When our robot touches a person, this is what they feel. It covers a flat contact mat on the front bumper, which stops the machine at a push of 25 N. The push has to reach the mat wherever the pad is touched.

The mat is an upright trapezium: 138 mm wide at the top, 176 at the bottom and 98 high, with its upper corners rounded by 8. Your part is bonded to it and should protect all of it from stones and wet. Contact happens at up to 0.3 m/s, with a machine of up to 145 kg behind it: 110 of its own and 35 of payload.

It lives outdoors in sun and frost, -20 to 40 °C, and scrapes along kerbs now and then. Sixty a year, so please keep any tool simple.

The pad must be soft, weatherproof and thin enough to pass a light push. EPDM stands sun and frost. I mould it 6 mm thick to the mat's own outline, so no part of the mat's face is bare and no edge overhangs it. The mat's own edge, 3 mm thick, stays bare all round. Its own sealing, to IP67, keeps the wet out there, but nothing keeps stones off, so the pad as drawn doesn't protect all of the mat. It must get a lip round its rim, 3 mm wide and 2 deep, that reaches back over this edge. The last 1 mm stays free, so that the lip doesn't rest on the bumper plate and hold a push off the mat. The mould keeps its two plates; the back one gets a field raised by 2 mm.

Five upright grooves, 7 wide, 84 long and 3 deep, stand 25 mm apart. They leave ribs 18 mm wide between them, which take the scraping, over a floor of 3 mm that still seals the mat. Between the ribs the pad bends easily, so a push at one place isn't spread over the whole plate.

For 60 a year the mould has just two plates. It parts at the flat back, which is also the bonding face. The rim tapers by 5° and the grooves by 15°, so the pad peels out without moving cores.

The model, in CadQuery:

```python
"""Bumper pad. It lies with its back on z = 0 and its front up; Y points up on the robot, and the pad's top edge is at y = -150."""

import cadquery as cq

BUMPER_TOP = -150
BUMPER_KNEE = -256
BUMPER_WIDTHS = (138, 176)
PAD_T = 6
PAD_GROOVES = 5
PAD_PITCH = 25

bumper_outline = (
    cq.Sketch()
    .polygon([
        (-BUMPER_WIDTHS[1] / 2, BUMPER_KNEE + 8),
        (BUMPER_WIDTHS[1] / 2, BUMPER_KNEE + 8),
        (BUMPER_WIDTHS[0] / 2, BUMPER_TOP),
        (-BUMPER_WIDTHS[0] / 2, BUMPER_TOP),
        (-BUMPER_WIDTHS[1] / 2, BUMPER_KNEE + 8),
    ])
    .vertices(">Y")
    .fillet(8)
    .reset()
)

length = BUMPER_TOP - BUMPER_KNEE - 22
groove_outlines = (
    cq.Sketch()
    .rarray(PAD_PITCH, 1, PAD_GROOVES, 1)
    .rect(7, length)
    .reset()
    .vertices()
    .fillet(2.9)
    .reset()
)

grooves = (
    cq.Workplane("XY", origin=(0, (BUMPER_TOP + BUMPER_KNEE) / 2 + 2, PAD_T))
    .placeSketch(groove_outlines)
    .extrude(-PAD_T / 2, taper=15)
)

pad = cq.Workplane("XY").placeSketch(bumper_outline).extrude(PAD_T, taper=5).cut(grooves)

result = pad
```
